A climbing carriage is closed at the back, toward the wall being plastered, by this welded member. Datum: floor midway between the masts, carriage down; X along the wall, Y toward it, Z up, in mm.

- Rear face on y 258; deck on z 378.5; bottom skin under z 200.3.
- Cross plates butt against its front; the outermost have their outer faces at x ±453.35.
- A motor 156 across passes through it, axis at x −215, z 223. It hangs on a rubber bush and may move a few millimetres.
- A sheet hood 204 wide, with its top at z 316, is welded to the rear face round the motor and keeps mortar out of the gap.
- M6 screws from above at x ±122, ±355 and ±415, y 244; from below at x −350, −60, 190 and 350, y 234.
- Two M6 spring anchors in the rear face at x ±420, z 361.5, each pulled toward the wall with 140 N.
- Four M12 cable glands at x −90, −30, 0 and 185, z 340.
- Splashed with mortar. Yearly need: 200.

The motor is the awkward neighbour: it needs a gap more than half as high as the wall. I make the wall a channel, folded from 3.04 mm S235 with 56 mm flanges, and cut an arch through web and lower flange. The arch is 192 mm wide and reaches z 310, leaving 18 mm beside the motor and 9 mm above it. Its top corners are rounded 70 mm, following the motor. Above it 68 mm of web and the whole upper flange still run through.

The length is 906.7 mm, flush with the outermost plates, so their ends are covered and can be welded from outside.

Ten screws and two spring anchors need threads that 3 mm sheet cannot give, so their places are drilled 9 mm and countersunk for flush rivet nuts. The anchors lie just under the upper flange, where the web is stiff against their pull. The glands have plain 12.3 mm holes. Paint follows welding.

The part in build123d (millimetres):

```python
"""Rear wall."""

from math import atan2, cos, degrees, hypot, pi, radians, sin
from build123d import *

T_SKIN = 1.52
T_WALL = 3.04
T_PLATE = 6.35
T_SEAT = 9.53
RIVNUT_D = 9
RIVNUT_HEAD = 10
SIDES = (-1, 1)
CASTER_H = 150
RAIL_H = 31.75
RAIL_Z = CASTER_H + T_SEAT
RAIL_TOP = RAIL_Z + RAIL_H
MAST_X = 415
DECK_Z = 380
REAR_WALL_Y = 258
WALL_FLANGE = 56
BUFFER_H = 9
FRAME_Z = RAIL_TOP + BUFFER_H + T_WALL
WALL_LOW = FRAME_Z - T_WALL
WALL_TOP = DECK_Z - T_SKIN
DECK_REAR_SCREWS = [(s * x, 244) for s in SIDES for x in (122, 355, MAST_X)]
CHEEK_GAP = 32
CHEEK_OUT = MAST_X + CHEEK_GAP + T_PLATE
DRIVE_X = -215
MOTOR_ROOM = 96
MOTOR_NOTCH_Z = 310
COVER_SCREWS = [(x, y) for x in (-350, -60, 190, 350) for y in (-190, 234)]
REAR_GLAND_Z, REAR_GLANDS = 340, {"vibrator 1": -90, "bond": -30, "vibrator 2": 0, "vibrator 3": 185}
PIVOT, REVERSE = (425, 290), 4  # (y, z) about which the plastering blade tilts, and its tilt in degrees; the anchors' springs pull on this blade
BLADE_Y = 45
STIFFENER_D = 25.4
STIFFENER_Y = BLADE_Y - T_WALL - STIFFENER_D
SPRING_X = 420
SPRING_Z = 72
EYE_H = 12
PY = (0, 1, 0)
PZ = (0, 0, 1)
NZ = (0, 0, -1)
CUT = Mode.SUBTRACT


def polar(r, angle, about=(0, 0)):
    return about[0] + r * cos(radians(angle)), about[1] + r * sin(radians(angle))


def on_head(y, z):
    """Side view (y, z) of a point on the blade, given from its pivot, with the blade tilted by REVERSE."""
    return polar(hypot(y, z), degrees(atan2(z, y)) - REVERSE, PIVOT)


SPRING_TO = on_head(STIFFENER_Y - EYE_H, SPRING_Z)
SPRING_FROM = (REAR_WALL_Y + EYE_H, SPRING_TO[1])
REAR_NUTS = ([((s * SPRING_X, REAR_WALL_Y, SPRING_FROM[1]), PY) for s in SIDES] + [((x, y, WALL_TOP), PZ) for x, y in DECK_REAR_SCREWS]
             + [((x, y, WALL_LOW), NZ) for x, y in COVER_SCREWS[1::2]])


def side(x=0):
    """Side view: (y, z), extruded toward +X."""
    return Plane.YZ.offset(x)


def front(y=0):
    """Front view: (x, z), extruded toward -Y."""
    return Plane.XZ.offset(-y)


def outline(plane, points):
    """A closed sketch; a third number rounds that corner."""
    with BuildSketch(plane) as sketch:
        Polygon(*[p[:2] for p in points], align=None)
        for x, y, r in (p for p in points if len(p) == 3 and p[2]):
            fillet(sketch.vertices().sort_by_distance((x, y, 0))[0], r)
    return sketch.sketch


def folded(line, t, r=None):
    """Section of a bent sheet that lies to the left of the line, with inside radius r."""
    r = r or t
    ways = [atan2(b[1] - a[1], b[0] - a[0]) for a, b in zip(line, line[1:])]
    near, far = [], []
    for point, a, b in zip(line, ways[:1] + ways, ways + ways[-1:]):
        turn = (b - a + pi) % (2 * pi) - pi
        radii = (0, 0) if abs(turn) < 1e-6 else (r + t, r) if turn > 0 else (r, r + t)
        near.append((*point, radii[0]))
        far.append((*polar(t / cos(turn / 2), degrees(a + turn / 2) + 90, point), radii[1]))
    return near + far[::-1]


def prism(plane, points, depth, mode=Mode.ADD):
    extrude(outline(plane, points), amount=depth, dir=plane.z_dir, mode=mode)


def bosses(plane, points, d, depth, mode=Mode.ADD):
    with BuildSketch(plane) as sketch:
        with Locations(*points):
            Circle(d / 2)
    extrude(sketch.sketch, amount=depth, dir=plane.z_dir, mode=mode)


def holes(plane, points, d, depth):
    bosses(plane, points, d, depth, CUT)


def nut_seats(nuts):
    with Locations(*[Plane(point, z_dir=way) for point, way in nuts]):
        CounterSinkHole(RIVNUT_D / 2, RIVNUT_HEAD / 2, depth=4, counter_sink_angle=90)


lip = REAR_WALL_Y - WALL_FLANGE
with BuildPart() as p:
    prism(side(-CHEEK_OUT), folded([(lip, WALL_LOW), (REAR_WALL_Y, WALL_LOW), (REAR_WALL_Y, WALL_TOP), (lip, WALL_TOP)], T_WALL), 2 * CHEEK_OUT)
    prism(front(REAR_WALL_Y), [(DRIVE_X - MOTOR_ROOM, RAIL_TOP), (DRIVE_X + MOTOR_ROOM, RAIL_TOP), (DRIVE_X + MOTOR_ROOM, MOTOR_NOTCH_Z, 70),
                               (DRIVE_X - MOTOR_ROOM, MOTOR_NOTCH_Z, 70)], WALL_FLANGE, CUT)
    holes(front(REAR_WALL_Y), [(x, REAR_GLAND_Z) for x in REAR_GLANDS.values()], 12.3, T_WALL)  # M12 cable glands
    nut_seats(REAR_NUTS)

result = p.part
```
